- Carries one finger of a parallel gripper. An identical jaw, turned 180° about the piston axis, shares its guide.
- Datum: body front face and piston axis; x rearward, travel along z. Positions are for 0.4 mm short of closed; the jaw opens 1.8 mm from there.
- Guide: slot 11 mm wide (y), 10.5 mm deep (x), 22 mm high, closed in front by a steel cover with a notch 7.4 mm wide from z 2.4 mm outward.
- Driver between the jaws: 5.9 mm wide, 7 mm high, centred at x 4.25 mm. Its rib, 3 × 5.4 mm at 35° to x, reaches through at −y and moves 3.14 mm.
- Finger: seat at z 5.3 mm, pocket 5.8 mm wide ending at x −22.3; #3-48 screws at x −9 and −17.4, 3/32 inch dowel at −13.2.
- Load 39 N along z at x −28.3. Greased.
- 3,000 a year.

The finger load acts 33.6 mm ahead of the guide's middle, so guide length matters most. The jaw is an L: a head that carries the arm, and a tail 2.47 mm thick that runs past the other jaw's head. Both jaws thus get 18.6 mm of guide in the same slot. Fully open, each head still bears 0.9 mm on the other's tail.

The tail has a cam slot 3.04 mm wide and 9.9 mm long at 35°, with 0.3 mm to spare at each end of the rib's travel. Shallow ramps at the tail's end let it ride up on the grease.

The arm is 5.7 × 4 mm. At the first screw hole, 39 × 19.3 / 7.7 = 98 MPa.

It is milled from 16MnCr5 flat bar. The sliding base is case-hardened to 58 HRC and ground; the arm is left unhardened, so that it stays tough round its holes.

CAD program (build123d, mm):

```python
"""Jaw."""

from collections import namedtuple
from build123d import *

TO_CLOSED, TO_OPEN = 0.4, 1.8  # over 4 in all after backlash and tolerances
CAM_ANGLE = 35  # from the piston's axis
PLAY, END_PLAY = 0.03, 0.02  # at each sliding face: across the slots before the aluminium body is hard anodised, and along x
Screw = namedtuple("Screw", "name d pitch head_d head_h key tap_drill clear")
FINGER_SCREW = Screw("#3-48", 2.51, 0.529, 4.1, 2.5, 1.98, 2.0, 2.8)
DOWEL_D = 2.38
SLOT_W, SLOT_L = 11, 10.5
JAW_H, JAW_EDGE = 18.6, 0.2
JAW_CORNER = 0.3  # clears the inside corner of the body's slot
RAMP_L, RAMP_H = 0.6, 0.15  # the tail's end takes the tipping load, and rides up on the grease with these ramps
ROOT_R = 0.5  # in the inside corners of hardened pieces
JAW_FRONT_X, JAW_REAR_X = END_PLAY, SLOT_L - END_PLAY
JAW_OUTER_Y, TAIL_Y = SLOT_W / 2 - PLAY, 3
HEAD_Y = TAIL_Y - PLAY
TANG_W, TANG_TIP_X = 5.7, -19.9
TANG_T = 4
TANG_Z = JAW_H / 2 - TANG_T
HEAD_Z, HEEL_R = 4.6, 1.25  # the head's underside: fully open, it still overlaps the other jaw's tail
DOWEL_X, FINGER_SCREW_PITCH = -13.2, 8.4
DOWEL_SLIP_D = DOWEL_D + 0.03
DOWEL_MOUTH_D = 2.9
RIB_W = 3
CAM_X, CAM_Z = SLOT_L / 2, (TO_CLOSED - TO_OPEN) / 2  # the slot's middle, which the rib passes at half stroke
CAM_W, CAM_L, CAM_EDGE = RIB_W + 0.04, 9.9, 0.5  # the rib can run 0.25 past each stop
FINGER_SCREW_XS = [DOWEL_X + side * FINGER_SCREW_PITCH / 2 for side in (1, -1)]


def side_plane(y):
    """The plane at y, with x and z as its sketch axes; it looks toward -y."""
    return Plane.XZ.offset(-y)


def face_edges(part, axis, end):
    """The outline of a part's first (0) or last (-1) flat face along an axis."""
    return ShapeList(edge for face in part.faces().filter_by(axis).group_by(axis)[end] for edge in face.outer_wire().edges())


with BuildPart() as jaw:
    # Head and tail: an L that slides in the body's slot
    with BuildSketch(Plane.YZ.offset(JAW_FRONT_X)) as section:
        Polygon((-JAW_OUTER_Y, -JAW_H / 2), (-TAIL_Y, -JAW_H / 2), (-TAIL_Y, HEAD_Z), (HEAD_Y, HEAD_Z),
                (HEAD_Y, JAW_H / 2), (-JAW_OUTER_Y, JAW_H / 2), align=None)
        fillet(section.vertices().sort_by_distance((-TAIL_Y, HEAD_Z))[0], ROOT_R)
    extrude(amount=JAW_REAR_X - JAW_FRONT_X)
    chamfer(face_edges(jaw, Axis.X, -1).sort_by(Axis.Y)[0], JAW_CORNER)
    # Tang, flush with the head's top; its underside is relieved up to a round heel
    with BuildSketch(Plane.XY.offset(HEAD_Z)) as plan:
        Polygon((TANG_TIP_X, -TANG_W / 2), (JAW_FRONT_X, -TANG_W / 2), (JAW_FRONT_X, -JAW_OUTER_Y), (CAM_X, -JAW_OUTER_Y),
                (CAM_X, TANG_W / 2), (TANG_TIP_X, TANG_W / 2), align=None)
        fillet(plan.vertices().sort_by_distance((JAW_FRONT_X, -TANG_W / 2))[0], ROOT_R)
    extrude(amount=JAW_H / 2 - HEAD_Z)
    with BuildSketch(side_plane(0)):
        with Locations((JAW_FRONT_X, TANG_Z)):
            RectangleRounded(-2 * TANG_TIP_X, JAW_H, HEEL_R, align=Align.MAX)
    extrude(amount=SLOT_W / 2, both=True, mode=Mode.SUBTRACT)
    chamfer(face_edges(jaw, Axis.Z, -1) + face_edges(jaw, Axis.Z, 0).filter_by(Axis.X), JAW_EDGE)
    # Ramps at the tail's end, toward the cover and toward the slot's floor
    with BuildSketch(side_plane(0)):
        for x, inward in ((JAW_FRONT_X, 1), (JAW_REAR_X, -1)):
            Polygon(*[(x, -JAW_H / 2), (x + inward * RAMP_H, -JAW_H / 2), (x, RAMP_L - JAW_H / 2)][::inward], align=None)
    extrude(amount=SLOT_W / 2, mode=Mode.SUBTRACT)
    # Cam slot through the tail, with a lead-in that clears the rib's root
    with BuildSketch(side_plane(-TAIL_Y)):
        with Locations((CAM_X, CAM_Z)):
            SlotOverall(CAM_L, CAM_W, rotation=-CAM_ANGLE)
    extrude(amount=JAW_OUTER_Y - TAIL_Y, mode=Mode.SUBTRACT)
    chamfer(jaw.edges(Select.LAST).group_by(Axis.Y)[-1], CAM_EDGE)
    with Locations((DOWEL_X, 0, JAW_H / 2)):
        CounterSinkHole(DOWEL_SLIP_D / 2, DOWEL_MOUTH_D / 2, TANG_T, 90)
    with Locations(*[(x, 0, JAW_H / 2) for x in FINGER_SCREW_XS]):
        Hole(FINGER_SCREW.clear / 2, TANG_T)

result = jaw.part
```
